Please draw the middle one of three loose beads on a lure's 0.6 mm wire shaft. It passes thrust rearward and leads the eye from a slim bead in front to a thick weight behind.

Take the wire's axis as datum, and the part's own front end as zero.
- In front: a bead 3.3 mm across at its widest, touching with a flat face 1.9 mm across.
- Behind: a 2.4 mm ball with a 0.8 mm hole.
- Further back: the weight, 6.7 mm across, which the part should not exceed.
- Up to 4 mm of wire is free for it.

The thrust is 1.1 N, and the part may turn under it, so friction should stay low. It needs some fine visible detail and no sharp edges, since fingers touch it. Fresh water; 200,000 pieces a year.

Thrust of 1.1 N is nothing for a solid bead, so looks, friction and turning settle the shape. It is brass C360, turned from bar, 3.65 mm long, with a 0.8 mm bore that runs loosely on the wire.

The front face is 1.9 mm across, equal to its neighbour's, which keeps the rubbing close to the axis. From there the bead flares to 5.8 mm, between the slim bead and the 6.7 mm weight. The flat rear face, 4.4 mm across, gives the ball a seat.

A groove 0.5 mm wide breaks the flare into two steps and supplies the detail. A narrow grooving tool plunges it in one move, and 1.15 mm of wall remains between its root and the bore.

The widest point is a 0.35 mm land with a bevel behind it, so there is no knife edge. Tumbling and polishing finish the part.

The model, in CadQuery:

```python
"""Cone."""

import cadquery as cq

PASSAGE = 0.8
BEAD_FACE = 1.9
CONE_L, CONE_D, CONE_RIM, CONE_BACK, CONE_BACK_D = 3.65, 5.8, 0.35, 0.3, 4.4
STEP_X, STEP_FRONT, STEP_ROOT, STEP_REAR = 1.4, 3.7, 3.1, 4.4
STEP_W = 0.5
CONE_PROFILE = [(0, BEAD_FACE), (STEP_X, STEP_FRONT), (STEP_X, STEP_ROOT), (STEP_X + STEP_W, STEP_ROOT), (STEP_X + STEP_W, STEP_REAR),
                (CONE_L - CONE_BACK - CONE_RIM, CONE_D), (CONE_L - CONE_BACK, CONE_D), (CONE_L, CONE_BACK_D)]

result = (
    cq.Workplane("XY")
    .polyline([(0, PASSAGE / 2), (CONE_L, PASSAGE / 2)] + [(x, d / 2) for x, d in reversed(CONE_PROFILE)])
    .close()
    .revolve(360, (0, 0, 0), (1, 0, 0))
)
```
